Please design the lower housing of a tug's control console. It hides the end of the welded tiller and carries the switch panel. Datum: the panel's outer face where the tiller's centre line meets it; u up the panel, y left, w outward.

- Steel plate, u −15 to 27, y ±96, underside at w −54.6, with M5 threads at u −2, y ±33.
- Two 25.4 mm tubes arriving from below at u 0, y ±55.
- A 22.2 mm handlebar along y at u 13, w −37. Foam grips, 30 mm in diameter, begin at y ±105.5; hands need the bar from ±120 outward.
- The panel, 3 thick, with 3.5 mm tapping screws at (38, ±84) and (114, ±36). Its own skirt closes the console's lower end down to w −58; at the sides the joint slants from u −8 there to u 16 under the panel.
- Switches to w −34, and a 42 × 88 board at u 86, 16 below the face.

The tiller is welded and painted first. The housing takes only panel loads and a palm striking the stop button. It is wiped daily; 20 a year.

The housing has to go over a frame that is already welded, so its tube slots and handlebar notches open toward the lower edge. It slides down the panel's direction onto the tubes and bar, and needs no second split.

At 20 a year a mould for this shape would never pay. It is printed in PA12 with 3 mm walls and painted. Printing also allows bosses of different depths and recessed end walls in one piece.

Two 14 mm bosses meet the steel plate's underside. M5 screws enter from below, their heads sunk in 10 mm counterbores. Four 9 mm bosses take the panel's tapping screws in 2.8 mm holes, 13 mm deep, so a blow on the stop button passes into the shell near its edges.

The tube slots are 27 mm wide, which leaves 0.8 mm each side for weld distortion. The end walls are set in 6 mm from the sides, at y ±111, so the foam grips start inside the outline and no bare bar shows. The floor is deep around the handlebar and rises toward the upper end, where only the board needs room.

The model, in build123d:

```python
"""Console shell."""

import math
from functools import cache
from build123d import *

BAR = 9.53
CLEAR = {3: 3.4, 4: 4.5, 5: 5.5, 6: 6.6, 8: 9}  # clearance holes
TILLER_Y = 55
BAR_D = 22.225
GRIP_D = 30
BAR_U = 13
BAR_W = -37
CONSOLE = [(-19, -77, 16), (27, -77, 22), (53, -48, 60), (102, -30, 80), (145, -27, 0), (145, 0, 0), (6, 0, 4), (-19, -40, 30)]  # u, w
CONSOLE_BELLY, BELLY_Y = [(6, -76, 0), (45, -71, 20), (100, -23, 0), (6, -23, 0)], 73
CONSOLE_Y, CONSOLE_WALL, CONSOLE_RECESS = 111, 3, 6
CONSOLE_PLAN = [(84, 90, 90), (138, 42, 40)]  # u, y of the tongue
CONSOLE_END = (16, 50)  # u where the open end meets the tongue, at the panel and at the floor
CONSOLE_SCREWS = [(38, -84), (38, 84), (114, -36), (114, 36)]
BAR_GROOVE = (15.4, 3)
TILLER_PLATE_W = BAR_W - BAR_D / 2 + BAR_GROOVE[1]  # its upper face
SHELL_SCREWS = [(-2, -33), (-2, 33)]
UP = (Align.CENTER, Align.CENTER, Align.MIN)
SIDE = Plane.XZ  # u = x, v = z; it looks along -y
CUT, KEEP = Mode.SUBTRACT, Mode.INTERSECT
SIDES = (1, -1)  # left, right


def sin(a):
    return math.sin(math.radians(a))


def tan(a):
    return math.tan(math.radians(a))


def around(corners):
    """Each corner with its radius and the unit vectors toward the one before and the one after."""
    spots = [Vector(c[0], c[1]) for c in corners]
    return [(p, c[2] if len(c) > 2 else 0, (spots[k - 1] - p).normalized(), (spots[(k + 1) % len(spots)] - p).normalized()) for k, (p, c) in enumerate(zip(spots, corners))]


def inset(corners, by):
    """The outline moved inward by a distance, its radii kept concentric."""
    out = []
    for p, r, a, b in around(corners):
        convex = 1 if b.cross(a).Z > 0 else -1
        q = p + (a + b).normalized() * (convex * by / sin(a.get_angle(b) / 2))
        out.append((q.X, q.Y, max(r - convex * by, 2) if r else 0))
    return out


def outline(corners, plane=Plane.XY):
    """A sketch of straights and tangent arcs."""
    turns = []
    for p, r, a, b in around(corners):
        half = a.get_angle(b) / 2
        turns.append((p + a * (r / tan(half)), p + (a + b).normalized() * (r / sin(half) - r), p + b * (r / tan(half)), r))
    with BuildSketch(plane) as sketch:
        with BuildLine():
            for (start, middle, end, r), following in zip(turns, turns[1:] + turns[:1]):
                if r:
                    ThreePointArc(start, middle, end)
                Line(end, following[0])
        make_face()
    return sketch.sketch


def rectangle(u0, v0, u1, v1, r=0):
    return [(u0, v0, r), (u1, v0, r), (u1, v1, r), (u0, v1, r)]


def both_sides(half):
    """A whole outline from the corners of its left half, listed front to rear."""
    return [(u, -v, r) for u, v, r in half[::-1] if v] + half


def level(z):
    return Plane.XY.offset(z)


def side(y):
    return SIDE.offset(-y)


def block(x0, x1, y0, y1, z0, z1, r=0, mode=Mode.ADD):
    """Adds or cuts a box, its upright edges rounded by r."""
    extrude(outline(rectangle(x0, min(y0, y1), x1, max(y0, y1), r), level(z0)), amount=z1 - z0, dir=(0, 0, 1), mode=mode)


def rod(d, start, way, length, mode=Mode.ADD):
    """Adds a round boss from start along way."""
    with Locations(Plane(origin=start, z_dir=way).location):
        Cylinder(d / 2, length, align=UP, mode=mode)


def bore(d, start, way, length, point=False):
    """Cuts a hole from start along way; point: it ends in a drill's cone."""
    rod(d, start, way, length, CUT)
    if point:
        with Locations(Plane(origin=Vector(start) + Vector(way).normalized() * length, z_dir=way).location):
            Cone(d / 2, 0, d / 2 / tan(59), align=UP, mode=CUT)


def across(corners, y0, y1, mode=Mode.ADD):
    """Adds or cuts a side outline (x, z) between two y."""
    extrude(outline(corners, side(y0)), amount=y1 - y0, dir=(0, 1, 0), mode=mode)


@cache
def console_form(wall=0):
    """x runs up the panel, z toward the rider."""
    with BuildPart() as form:
        across(inset(CONSOLE, wall), -130, 130)
        with BuildPart() as belly:
            across(inset(CONSOLE_BELLY, wall), wall - BELLY_Y, BELLY_Y - wall)
            fillet([e for e in belly.edges() if abs(e.center().Y) > 50 and e.center().Z < -30 and e.center().X > 10], 10 - wall)
        reach = CONSOLE_Y + 2 * wall
        plans = [inset(both_sides([CONSOLE_PLAN[1], CONSOLE_PLAN[0], (u + (CONSOLE_Y - reach) * (CONSOLE_PLAN[0][0] - u) / (CONSOLE_Y - CONSOLE_PLAN[0][1]), reach, 0), (-40, reach, 0)]), wall) for u in CONSOLE_END]
        loft([outline(plan, level(w)) for plan, w in zip(plans, (2, -81))], ruled=True, mode=KEEP)
    return form.part


def console_half(panel):
    """The hollow console, parted under the panel and inside its rear skirt."""
    gap, slot = 0.15 if panel else -0.15, BAR_D / 2 + 0.4
    with BuildPart() as half:
        add(console_form())
        add(console_form(CONSOLE_WALL), mode=CUT)
        with BuildPart():  # end walls, set in round the handlebar
            for s in SIDES:
                block(-40, 80, s * (CONSOLE_Y - CONSOLE_RECESS - CONSOLE_WALL), s * (CONSOLE_Y - CONSOLE_RECESS), -90, 0)
            add(console_form(1.5), mode=KEEP)
            across([(-40, BAR_W - slot, 0), (BAR_U + slot, BAR_W - slot, slot - 0.1), (BAR_U + slot, BAR_W + slot, slot - 0.1), (-40, BAR_W + slot, 0)] if not panel else rectangle(BAR_U - slot, BAR_W - slot, BAR_U + slot, BAR_W + slot, slot - 0.1), -130, 130, CUT)
        for s in SIDES:  # room for the grip
            r = GRIP_D / 2 + 0.5
            across([(-6, BAR_W - r, r / 2), (BAR_U + r, BAR_W - r, r - 0.1), (BAR_U + r, BAR_W + r, r - 0.1), (-6, BAR_W + r, r / 2)], *sorted((s * (CONSOLE_Y - CONSOLE_RECESS), s * 130)), CUT)
        across([(-40, -58 + gap), (-8, -58 + gap), (16, -CONSOLE_WALL), (160, -CONSOLE_WALL), (160, 10), (-40, 10)], -130, 130, KEEP if panel else CUT)
    return half.part


under = TILLER_PLATE_W - BAR
with BuildPart() as shell:
    add(console_half(False))
    with BuildPart():  # bosses for the panel and for the tiller plate
        for u, y in CONSOLE_SCREWS:
            rod(9, (u, y, -CONSOLE_WALL), (0, 0, -1), 80)
        for u, y in SHELL_SCREWS:
            rod(14, (u, y, under), (0, 0, -1), 40)
        add(console_form(1.5), mode=KEEP)
    for u, y in CONSOLE_SCREWS:
        bore(2.8, (u, y, -CONSOLE_WALL), (0, 0, -1), 13)
    for u, y in SHELL_SCREWS:
        bore(CLEAR[5], (u, y, under), (0, 0, -1), 5)
        bore(10, (u, y, under - 4), (0, 0, -1), 40)
    for s in SIDES:  # slots for the tubes
        extrude(outline([(-40, s * TILLER_Y - 13.5, 0), (13.5, s * TILLER_Y - 13.5, 13.4), (13.5, s * TILLER_Y + 13.5, 13.4), (-40, s * TILLER_Y + 13.5, 0)], level(-90)), amount=38, dir=(0, 0, 1), mode=CUT)

result = shell.part
```
